The drone's tail comes off for transport at a screwed tube coupling, one on each boom. You are designing the tail's half of it, 200 a year.

Datum: the face where the halves meet; aft is positive.
- The boom's half has a 22 mm bore, more than 20 mm deep, and a flat face from 23 to 30 mm diameter.
- A threaded ring (M32 × 1.5, 32.3 mm clear inside) pulls the halves together. When tight it reaches from -10 to +6 mm. Its rear lip, from +3 to +6 mm, has a 27.6 mm bore. The ring must stay on the tail and slide back clear of the joint.
- An O-ring of 25 × 1.5 mm under the lip is to keep the ring from shaking loose.
- The tail's carbon tube, 30 mm outside and 27 mm inside, is bonded on behind.
- A servo lead with a three-way plug passes through.

The tail loads the joint with 45 N, 135 mm aft.

Everything here is round and must run true, so it is turned from 6061-T6 bar, with pilot and flange face cut in one chucking.

The pilot is 21.94 mm in diameter and 20 mm long. With 0.03 mm a side in the bore it takes the bending, and the thread only clamps. The load gives 45 × 0.135 = 6.1 N m, or 13 MPa on the pilot's wall, so a 19 mm bore for the lead costs nothing.

Behind it a flange of 30.2 × 3 mm fits inside the ring, and its back takes the lip. The neck is 26.9 mm in diameter, and the tube starts 22 mm aft of the face. That leaves the ring 16 mm to slide, enough to bare the flange. The tube's 30 mm then keeps the ring from coming off, so it goes on before the tube is bonded.

A groove 25 mm in diameter and 2 mm wide holds the O-ring. Under the lip it has 1.3 mm of height, a squeeze of 13%. The last 22 mm plug into the tube.

The part in OpenSCAD (millimetres):

```openscad
// Coupling spigot.

$fn = 96;

BOND = 0.1;  // glue line, on the diameter: 0.05 a side
STUB_BORE = 27;
COUPLING_PILOT = 22;
COUPLING_BORE = 19;
SPIGOT_NECK = 22;
PLUG_LENGTH = 22;

PLUG_R = (STUB_BORE - BOND) / 2;
PILOT_R = COUPLING_PILOT / 2;
WAY_R = COUPLING_BORE / 2;
PILOT_LENGTH = 20;
FLANGE = 3;
FLANGE_R = 15.1;
PILOT_PLAY = 0.03;
O_RING = [25, 1.5];
GROOVE = [3.5, 5.5];  // under the ring's lip, where its friction keeps the ring from shaking loose
SPIGOT_PROFILE = [
    [WAY_R, -PILOT_LENGTH],
    [PILOT_R - PILOT_PLAY - 0.5, -PILOT_LENGTH],
    [PILOT_R - PILOT_PLAY, 0.5 - PILOT_LENGTH],
    [PILOT_R - PILOT_PLAY, 0],
    [FLANGE_R, 0],
    [FLANGE_R, FLANGE],
    [PLUG_R, FLANGE],
    [PLUG_R, GROOVE[0]],
    [O_RING[0] / 2, GROOVE[0]],
    [O_RING[0] / 2, GROOVE[1]],
    [PLUG_R, GROOVE[1]],
    [PLUG_R, SPIGOT_NECK + PLUG_LENGTH - 0.5],
    [PLUG_R - 0.5, SPIGOT_NECK + PLUG_LENGTH],
    [WAY_R, SPIGOT_NECK + PLUG_LENGTH]
];

// A body of revolution about z from its [radius, z] corners.
module turned(profile) {
    rotate_extrude() polygon(profile);
}

turned(SPIGOT_PROFILE);
```
